A hinged frame presses bags flat on a conveyor. One screw actuator, standing to one side of the conveyor, raises and lowers the frame's nose through this part.

- The frame's two side plates are 6 mm thick, with inner faces 325 mm either side of the centre line. The part passes through both.
- The actuator's eye turns on a 12 mm shoulder screw with a 16 mm long M10 thread. The screw seats 805 mm from the centre line, and the eye's middle is 10 mm further out.
- Actuator force: 2.5 kN, 3 kN at most, square to the part and in both directions.
- Under that force the eye may give by 5 mm at most.
- Permanently joined to the frame.
- 30 a year.

The actuator stands far out, so the part is a cantilever. From the outer face of the near side plate, at 331 mm, to the middle of the eye is 484 mm. At 3 kN the moment there is 1.45 kN m.

In 50 mm round bar that gives 1.45 kN m / 12.3 cm³ = 118 MPa. A 40 mm bar would reach 231 MPa right beside a weld, under a force that reverses. Resting in the two side plates, it would also give about 10 mm at the eye, against 4 mm for the 50 mm bar. I take 50 mm in S355.

The bar runs through both side plates, which spreads the moment over 650 mm, and is welded to them. At the far side it stands out 14 mm to leave room for that weld.

It is sawn to 1,150 mm. The actuator end is drilled 32 mm deep and tapped M10, more than the screw's 16 mm. Nothing needs turning.

The part in OpenSCAD (millimetres):

```openscad
// Press nose bar.

$fn = 96;

LINE_TUBE_W = 100;
BAR_50 = 50;
STAND_OFF = 110;  // length of the boss that the gap actuator stands on
LINE_HALF = 635;
NARROW_HALF = 325;
GAP_PLATE_T = 10;  // under the boss that the gap actuator stands on
GAP_REACH = LINE_HALF + LINE_TUBE_W / 2 + GAP_PLATE_T + STAND_OFF;
eps = 0.01;

// A round bar tapped at its upper end.
module tapped_bar(bar_d, z0, z1, d = 10) {
    depth = 3 * d + 2;
    difference() {
        translate([0, 0, z0])
            cylinder(d = bar_d, h = z1 - z0);
        translate([0, 0, z1 - depth])
            cylinder(d = d, h = depth + eps);
    }
}

tapped_bar(BAR_50, -NARROW_HALF - 20, GAP_REACH);
```
